- Front body shell of a seated baby toy; 150,000 a year.
- Datum: floor and body axis, in mm.
- Back shell meets it on the upright plane through the axis; radius there 34 at height 18, 28 at 41, 21 at 60. Its screws arrive at (±13, 59.3) and (±25.5, 34).
- Base meets it at height 17.5; one screw rises 26.5 in front, through a leg cover whose top lies at 23.6.
- Ankles, 14.6 across, slide in that joint, 35° outward.
- Arm pegs, 10 across, rise outward at 27° through (±30.4, 55.8); their 13.8 collars start 11.6 inside that point.
- The head comes as a front and a back half. Its 18.4 opening, 64.5 to 67 high, turns 63° each way. Its stop ribs start at radius 11.5. Two 0.9 wires run up to it through the neck.
- Button: 25.8 across, flange 28.2, centre 26.3 forward and 48.2 high, facing 21° up.
- Circuit board: 1.6 thick, front face 11.2 forward, screws at (±16, 35.4). Each of these also holds a leaf switch, 6 wide, on the board's back.
- All screws are thread-forming, 2.3.
- Lips on back and base: 1.5 high, 1.15 to 2.1 under the skin; between 21.5 and 38 high on the upright seam, in front and at the sides on the level one.
- Pulls of 90 N on head or hand; twists of 0.34 N m.

Head and arms must turn, yet stay on at 90 N. Splitting the shoulder journals along the upright seam traps the arms without a fastener; the head is trapped by its own two halves, which close round the neck under a flange. So this shell carries the front half of a neck post with a 22.2 mm flange, and half of each 10.24 mm shoulder journal. Pads inside the wall lengthen the journals to 5.2 mm.

It is moulded in ABS with a 2.5 mm wall, about 2 mm at the hips, and pulled forward. A slide from below forms the level seam, where the hip bores lie open so that finished feet can be laid in.

A lug 14 mm wide on the neck flange reaches 13.5 mm forward of the axis and meets the head's ribs. The button's opening is 26.2 mm, smaller than its flange, so the button goes in from behind and can't come out.

Bosses of 4.6 mm with 1.8 mm pilots take the screws. Rebates along the seams receive the neighbours' lips. A shallow bib line and two dimples mark the front.

The part in FreeCAD (millimetres):

```python
"""Chest."""

import FreeCAD as App
import Part
from FreeCAD import Vector
from math import cos, radians, sin, sqrt, tan


def frame(origin, x_dir, z_dir):
    """The placement with that origin and those directions of x and z."""
    x, z = Vector(x_dir), Vector(z_dir)
    return App.Placement(Vector(origin), App.Rotation(x, z.cross(x), z, "ZXY"))


def along(plane, z, y=0, turn=0):
    """The placement moved along its own z and y, and turned about its z."""
    return plane * App.Placement(Vector(0, y, z), App.Rotation(Vector(0, 0, 1), turn))


WALL = 2.2  # hips; ribs and bosses end half of it under the skin
TORSO_WALL = 2.5
DRAFT = 0.6  # ribs, bosses and bores, degrees
CONE = 2  # slope of ring faces that lie along a mould's pull, degrees
PLAY = 0.2  # radial, in journals and guides
REBATE = (1.05, 2.9, 1.7)
PILOT_D = 1.8
BOSS_D = 4.6
HIP_Z = 17.5
HIP_R = 34.2
SEAT_R = 16.7  # the flat that it sits on
SHOULDER_TOP = (15.8, 64.3)  # radius, height
PEAR = [(SEAT_R, 0), (23.3, 1.4), (29, 5.1), (32.9, 11), (HIP_R, 18), (33.5, 25), (31.3, 33.5), (28.2, 41), (24.6, 48.5), (22, 55), (20.8, 59.6), (19.4, 62.8), SHOULDER_TOP]
PEAR_ENDS = ((1, 0.05), (-1, 0.08))
LEG_SPLAY = 35
HIP_END = (37.4, 8.9)  # along the leg, radius
HIP_ROOT = (25, 18.2, 12.8, 19.3)  # along the leg, half width, half height, height of its middle
HIP_BLEND = 3.8
LENS_CENTRE = (0, -26.3, 48.2)
LENS_TILT = 21
COLLAR_R = 14.9
COLLAR_FLARE = (11, 24)  # at the sides, at top and bottom
COLLAR_BLEND = 2
SHOULDER = (30.4, 55.8)  # x, z where the axis meets the arm's seam
SHOULDER_TILT = 27
SHOULDER_FACE = 6.2  # from the arm's seam to the torso
SHOULDER_BOSS_R = 6.8
SHOULDER_BLEND = 3
SHOULDER_SEAT = 11.4  # inner end of the journal
SHOULDER_PLAY = 0.12  # radial; the journal is greased
BIB = [(0, 29.7), (6.3, 30.7), (12.6, 33.3), (19, 37.4), (23, 40.5), (26.1, 43.2), (28, 44.9)]  # x, z
BIB_LINE = (0.7, 0.35)  # width, depth
DIMPLE = (17.2, 41, 1.6, 2.2)  # x, z, half width, half height
TORSO_LIPS = [(1.5, HIP_Z - 3), (HIP_Z + 4, 38)]  # on the upright seam: from, to
TORSO_SCREWS = [(13, 59.3), (25.5, 34)]  # x, z
HIP_SCREW = (-26.5, 31)  # upright between the hips, through base and leg cover into the chest: y, top of its lug
NECK_R = 9
NECK_BORE_R = 6.5
NECK_FLANGE = (11.1, 67.6, 70.7)  # radius, from, to
NECK_LUG = (7, 13.5)  # half width, reach
LENS_R = 12.9
LENS_SEAT = 3.4  # from the rim to the flange
LENS_FLANGE = (14.1, 1.3)  # radius, thickness
BOARD_Y = -9.6  # its back
BOARD_T = 1.6
CHEEK = (1, 0.9, 0.05)  # thickness, height, play
SWITCH = (13, 7, 6, 3.6)  # screw to pip; length, width and height of the base
PEG_D = 10
PEG_FLANGE = (6.9, SHOULDER_SEAT + PLAY, 13.8)  # radius, from, to
WHEEL_TRACK = 16.2  # from the arm's seam to where its leaf switch rides on the peg
ANKLE_R = 7.3
ANKLE_END = 29.5
COVER_Z = (21.2, 22.8, 23.6)  # leg cover: underside, seats in it, top
SPLAY_COS, SPLAY_SIN = cos(radians(LEG_SPLAY)), sin(radians(LEG_SPLAY))
HIP = {s: frame((0, 0, HIP_Z), (SPLAY_COS, s * SPLAY_SIN, 0), (s * SPLAY_SIN, -SPLAY_COS, 0)) for s in (1, -1)}  # 1 is the robot's left; z along the leg
ARM = {s: frame((s * SHOULDER[0], 0, SHOULDER[1]), (0, s, 0), (s * cos(radians(SHOULDER_TILT)), 0, sin(radians(SHOULDER_TILT)))) for s in (1, -1)}  # z outward; the arm hangs along -y
LENS = frame(LENS_CENTRE, (1, 0, 0), (0, -cos(radians(LENS_TILT)), sin(radians(LENS_TILT))))
TRACK_X, _, TRACK_Z = ARM[1].multVec(Vector(0, 0, -WHEEL_TRACK))
BOARD_SCREW = (TRACK_X, TRACK_Z - SWITCH[0])
SLOPE = tan(radians(CONE))


def facing(x, y, z, way, toward=0):
    """A plane whose z runs along way x Y, and whose x points so many degrees up from +X."""
    return frame((x, y, z), (cos(radians(toward)), 0, sin(radians(toward))), (0, way, 0))


def outline(points):
    """A face through points (radius, height)."""
    corners = [Vector(r, 0, z) for r, z in points]
    return Part.Face(Part.makePolygon(corners + corners[:1]))


def smooth(points, ends):
    """A fair curve through the points, with those directions at its ends."""
    points = [Vector(r, 0, z) for r, z in points]
    first, last = [Vector(r, 0, z).normalize() for r, z in ends]
    gaps = [(b - a).Length for a, b in zip(points, points[1:])]
    inner = range(1, len(points) - 1)
    slopes = [first] + [Vector() for i in inner] + [last]
    for _ in range(60):  # settles on the slopes that keep the curvature continuous
        for i in inner:
            g, h = gaps[i - 1], gaps[i]
            pull = (points[i] - points[i - 1]) * (3 * h / g) + (points[i + 1] - points[i]) * (3 * g / h)
            slopes[i] = (pull - slopes[i - 1] * h - slopes[i + 1] * g) * (0.5 / (g + h))
    poles = [points[0], points[0] + first * (gaps[0] / 3)]
    for i in inner:
        g, h = gaps[i - 1], gaps[i]
        a, b = points[i] + slopes[i] * (h / 3), points[i + 1] - slopes[i + 1] * (h / 3)
        poles.append(a - (b - a) * (g / h))
    poles += [points[-1] - last * (gaps[-1] / 3), points[-1]]
    knots = [0.0]
    for gap in gaps:
        knots.append(knots[-1] + gap)
    curve = Part.BSplineCurve()
    curve.buildFromPolesMultsKnots(poles, [4] + [1] * len(inner) + [4], knots, False, 3)
    return curve


def strip(lower, upper):
    """A face between the splines through two rows of points."""
    sides = []
    for row in (lower, upper):
        curve = Part.BSplineCurve()
        curve.interpolate(row)
        sides.append(curve.toShape())
    start, end = [Part.LineSegment(lower[k], upper[k]).toShape() for k in (0, -1)]
    return Part.Face(Part.Wire([sides[0], end, sides[1], start]))


def ellipse(plane, major, minor):
    """An ellipse on the plane, longest along its x."""
    wire = Part.Wire([Part.Ellipse(Vector(), major, minor).toShape()])
    wire.Placement = plane
    return wire


def turned(profile, plane, arc=360):
    """A profile (radius, height) revolved about the plane's z."""
    face = outline(profile) if isinstance(profile, list) else profile
    body = face.revolve(Vector(), Vector(0, 0, 1), arc)
    body.Placement = plane
    return body


def halved(profile, plane=App.Placement()):
    """Half a turn of it, in front of y = 0."""
    z_dir = plane.Rotation.multVec(Vector(0, 0, 1))
    return turned(profile, frame(plane.Base, Vector(0, -1, 0).cross(z_dir), z_dir), 180)


def bored(profile, plane=App.Placement()):
    """A whole turn of it, for cutting the half shell in front of y = 0."""
    return turned(profile, frame(plane.Base, (0, 1, 0), plane.Rotation.multVec(Vector(0, 0, 1))))


def peg(plane, d, length, draft=DRAFT):
    """Round, d across on the plane, and narrowing along its z; a negative draft widens it."""
    body = Part.makeCone(d / 2, d / 2 - length * tan(radians(draft)), length)
    body.Placement = plane
    return body


def block(plane, w, h, length, shift=0, slot=False):
    """w by h on the plane, widening along its z, and shifted along its x; a slot has round ends."""
    rims = []
    for z in (0, length):
        more = z * tan(radians(DRAFT))
        a, b = w / 2 + more, h / 2 + more
        c = a - b if slot else a
        p = [Vector(shift + x, y, z) for x, y in ((-c, -b), (c, -b), (c, b), (-c, b))]
        if slot:
            edges = [
                Part.LineSegment(p[0], p[1]),
                Part.Arc(p[1], Vector(shift + a, 0, z), p[2]),
                Part.LineSegment(p[2], p[3]),
                Part.Arc(p[3], Vector(shift - a, 0, z), p[0]),
            ]
            rims.append(Part.Wire([e.toShape() for e in edges]))
        else:
            rims.append(Part.makePolygon(p + p[:1]))
    body = Part.makeLoft(rims, True, True)
    body.Placement = plane
    return body


def rib(x0, x1, z0, z1, y, way, length):
    """A rib that ends at y, and widens along way x Y toward the wall."""
    return block(facing((x0 + x1) / 2, y, (z0 + z1) / 2, way), x1 - x0, z1 - z0, length)


def boss(plane, tie):
    """A screw boss that ends on the plane; it is drawn out by tie along x, into a wall."""
    return block(plane, BOSS_D + tie, BOSS_D, 30, tie / 2, True)


def pilot(plane, depth):
    """The cored hole of a thread-forming screw, with its lead-in."""
    r = PILOT_D / 2
    return turned([(0, -0.1), (r + 0.4, -0.1), (r, 0.4), (r - depth * tan(radians(DRAFT)), depth), (0, depth)], plane)


def switch_seat(seat, high):
    """A boss for a leaf switch, with a fence along its side that keeps it from turning."""
    side = SWITCH[2] / 2 + CHEEK[2]
    return [boss(seat, side - BOSS_D / 2 + 0.75), block(along(seat, -high), 1.2, SWITCH[1], 31, side + 0.6 + high * tan(radians(DRAFT)))]


def seam_edges(part, tool):
    """The edges along which the tool's flank meets the rest of the part."""
    curved = [f for f in tool.Faces if not isinstance(f.Surface, Part.Plane)]
    flanks = [f for f in curved if f.Area > max(c.Area for c in curved) / 2]

    def gap(shapes, edge):
        middle = Part.Vertex(edge.valueAt((edge.FirstParameter + edge.LastParameter) / 2))
        return min(middle.distToShape(s)[0] for s in shapes)

    return [e for e in part.Edges if gap(flanks, e) < 0.01 and gap(tool.Edges, e) > 0.05]


def blended(part, tool, r):
    """The part with the tool added, and a fillet where they meet."""
    part = part.fuse(tool).removeSplitter()
    return part.makeFillet(r, seam_edges(part, tool))


def pear_points(inset):
    """The torso's outline, so far under its skin: (radius, height) from seat to shoulder."""
    line = smooth(PEAR, PEAR_ENDS)
    marks = line.getKnots()
    steps = [t for a, b in zip(marks, marks[1:]) for t in (a, line.parameterAtDistance(line.length(a, b) / 2, a))] + [marks[-1]]
    places = [(line.value(t), line.tangent(t)[0]) for t in steps]
    return [(p.x - d.z * inset, p.z + d.x * inset) for p, d in places]


def pear_y(x, z):
    """How far from the seam the torso's wall lies at x, z."""
    points = pear_points(TORSO_WALL)
    (r0, z0), (r1, z1) = next((a, b) for a, b in zip(points, points[1:]) if a[1] <= z <= b[1])
    return sqrt((r0 + (r1 - r0) * (z - z0) / (z1 - z0)) ** 2 - x**2)


def pear_profile(inset):
    points = pear_points(inset)
    (r0, z0), (r1, z1) = points[0], points[-1]
    top, floor = z1 + (r1 - 2) * SLOPE, z0 - (r0 - 2) * SLOPE
    skin = smooth(points if inset else PEAR, PEAR_ENDS).toShape()
    rest = [points[-1], (2, top), (0, top), *([(0, floor), (2, floor)] if inset else [(0, 0)]), points[0]]
    return Part.Face(Part.Wire([skin, *Part.makePolygon([Vector(r, 0, z) for r, z in rest]).Edges]))


def pear(inset):
    return bored(pear_profile(inset))


def pear_lip(size, z0, z1, side):
    """The rebate of the lip joint on the torso's upright seam; it runs on at both ends."""
    keep = [k for k, (_, z) in enumerate(pear_points(0)) if z0 <= z <= z1]
    keep = [keep[0] - 1, *keep, keep[-1] + 1]
    rows = []
    for inset in size[:2]:
        points = pear_points(inset)
        rows.append([Vector(side * points[k][0], 0.5, points[k][1]) for k in keep])
    return strip(*rows).extrude(Vector(0, -size[2] - 0.5, 0))


def hip_lip(size, more):
    """The lip joint on the level seam, between and beside the hips."""
    r0, r1, z0, z1 = HIP_R - size[1], HIP_R - size[0], HIP_Z - 0.5, HIP_Z + size[2]
    profile = [(r0, z0), (r1, z0), (r1, z1), (r0, z1)]
    return [turned(profile, along(App.Placement(), 0, turn=a0 - more), a1 - a0 + 2 * more) for a0, a1 in ((-172, -152), (-99, -81), (-28, -8))]


def hip(side, inset=0):
    end, r = HIP_END
    root, w, h, z = HIP_ROOT
    return Part.makeLoft([
        ellipse(along(HIP[side], root, z - HIP_Z), w - 1.2 * inset, h - inset),
        ellipse(along(HIP[side], end - inset), r - 0.45 * inset + 0.01, r - 0.45 * inset),
    ], True)


def flared(r, top, depth, flare, start=90):
    """Round on the lens's axis at top, and widening inward by the flares at its sides and at top and bottom; its surface closes at start, 90 or -90 degrees."""
    wide, high = (r + depth * tan(radians(a)) for a in flare)
    return Part.makeLoft([
        ellipse(along(LENS, top, turn=start), r + 0.01, r),
        ellipse(along(LENS, top - depth, turn=start), high, wide),
    ], True)


def lens_collar():
    cone = flared(COLLAR_R, 0, 13, COLLAR_FLARE)
    return cone.makeFillet(0.9, [e for e in cone.Edges if (e.CenterOfMass - LENS.Base).Length < 0.1])


def lens_recess():
    return flared(LENS_FLANGE[0] + PLAY, -LENS_SEAT, 10, (5, LENS_TILT + 3), -90)  # closes at the bottom, in the hollow of the torso


def neck_bore(grow=0):
    r, top = NECK_BORE_R + grow, NECK_FLANGE[2]
    return bored([(0, 60), (r, 60), (r, top - 2.4), (r + 2.4, top + 0.6), (0, top + 0.6)])


def shoulder_bore(arm):
    r, seat, wide = PEG_D / 2 + SHOULDER_PLAY, -SHOULDER_SEAT, PEG_FLANGE[0] + 0.3
    return bored([(0, 0), (r, 0), (r, seat + 0.08), (wide, seat), (wide, seat - 4), (0, seat - 4)], ARM[arm])


def shoulder_boss(arm):
    face, r = -SHOULDER_FACE, SHOULDER_BOSS_R
    body = halved([(0, face), (2, face), (r, face - r * SLOPE), (r + 5, face - 7), (0, face - 7)], ARM[arm])
    rim = [e for e in body.Edges if isinstance(e.Curve, Part.Circle) and abs(e.Curve.Radius - r) < 0.01]
    return body.makeFillet(0.8, rim)


def ankle_bore(side):
    body = Part.makeCylinder(ANKLE_R + PLAY, 10)
    body.Placement = along(HIP[side], ANKLE_END, turn=90)
    return body


def torso_shell():
    """The torso's wall in front of its upright seam."""
    flange, z0, z1 = NECK_FLANGE
    skin = pear(WALL / 2)
    pads = []  # lengthen the shoulders' journals
    for s in (1, -1):
        plane = frame(along(ARM[s], 1.7 - SHOULDER_SEAT).Base, ARM[s].Rotation.multVec(Vector(0, 1, 0)), (0, -1, 0))
        pads.append(block(plane, 2 * PEG_FLANGE[0] + 3, 3.8, 16).common(skin))
    shell = halved(pear_profile(0))
    for s in (1, -1):
        shell = blended(shell, hip(s), HIP_BLEND)
    shell = blended(shell, lens_collar(), COLLAR_BLEND)
    for s in (1, -1):
        shell = blended(shell, shoulder_boss(s), SHOULDER_BLEND)
    neck = halved([(0, 63), (NECK_R, 63), (NECK_R, z0), (flange, z0 + 0.08), (flange, z1 - 0.1), (5, z1 + 0.1), (0, z1 + 0.1)])
    shell = shell.fuse(neck).removeSplitter()
    shell = shell.cut(pear(TORSO_WALL))
    shell = shell.fuse(pads).removeSplitter()
    shell = shell.cut([hip(s, WALL) for s in (1, -1)])
    shell = shell.cut([ankle_bore(s) for s in (1, -1)])
    return shell.cut([shoulder_bore(1), shoulder_bore(-1), neck_bore()]).removeSplitter()


def torso_screw(x, z):
    """The seam's plane at a shell screw; its x points to the nearest wall."""
    return facing(x, 0, z, -1, 90 if z > SHOULDER[1] else 0 if x > 0 else 180)


def make_chest():
    screws = [(s * x, z) for x, z in TORSO_SCREWS for s in (1, -1)]
    board = [facing(s * BOARD_SCREW[0], BOARD_Y - BOARD_T, BOARD_SCREW[1], -1, 90 - s * 90) for s in (1, -1)]

    bosses = [boss(torso_screw(x, z), 4) for x, z in screws]
    for p in board:
        bosses += switch_seat(p, BOARD_T + 1.5)
    bosses.append(rib(-BOSS_D / 2, BOSS_D / 2, COVER_Z[2] + 0.08, HIP_SCREW[1], HIP_SCREW[0] + BOSS_D / 2 + 0.3, -1, 12))
    skin = pear(WALL / 2)
    bosses = [b.common(skin) for b in bosses]

    lower, upper = (
        [Vector(-x, 0, z + up) for x, z in BIB[:0:-1]] + [Vector(x, 0, z + up) for x, z in BIB]
        for up in (-BIB_LINE[0] / 2, BIB_LINE[0] / 2)
    )
    marks = [strip(lower, upper)]
    for s in (1, -1):
        marks.append(Part.Face(ellipse(facing(s * DIMPLE[0], 0, DIMPLE[1], -1, 90), DIMPLE[3], DIMPLE[2])))
    core = pear(BIB_LINE[1])
    marks = [m.extrude(Vector(0, -40, 0)).cut(core) for m in marks]

    lug = rib(-NECK_LUG[0], NECK_LUG[0], NECK_FLANGE[1] + 0.2, NECK_FLANGE[2] - 0.4, -NECK_LUG[1], 1, 6)
    lug = lug.cut([neck_bore(0.5), bored([(12.4, NECK_FLANGE[1]), (16, NECK_FLANGE[1]), (16, NECK_FLANGE[1] + 1.3)])])  # clears the inside of the head's chin

    chest = torso_shell()
    chest = chest.cut(Part.makeBox(198, 198, HIP_Z + 9, Vector(-99, -99, -9)))
    chest = chest.cut(marks)
    chest = chest.cut(lens_recess())
    chest = chest.cut(peg(along(LENS, -LENS_SEAT - 1), 2 * (LENS_R + PLAY), 6, -DRAFT))
    chest = chest.fuse(bosses + [lug]).removeSplitter()
    chest = chest.cut([pilot(torso_screw(x, z), pear_y(abs(x) + 1, z + 1) - 0.3) for x, z in screws])
    chest = chest.cut([pilot(p, pear_y(BOARD_SCREW[0], BOARD_SCREW[1] + 1) + p.Base.y - 0.3) for p in board])
    chest = chest.cut(pilot(App.Placement(Vector(0, HIP_SCREW[0], COVER_Z[2]), App.Rotation()), HIP_SCREW[1] - COVER_Z[2] + 0.5))
    chest = chest.cut([pear_lip(REBATE, *TORSO_LIPS[1], s) for s in (1, -1)] + hip_lip(REBATE, 1))
    return chest.removeSplitter()


result = make_chest()
Part.show(result)
```
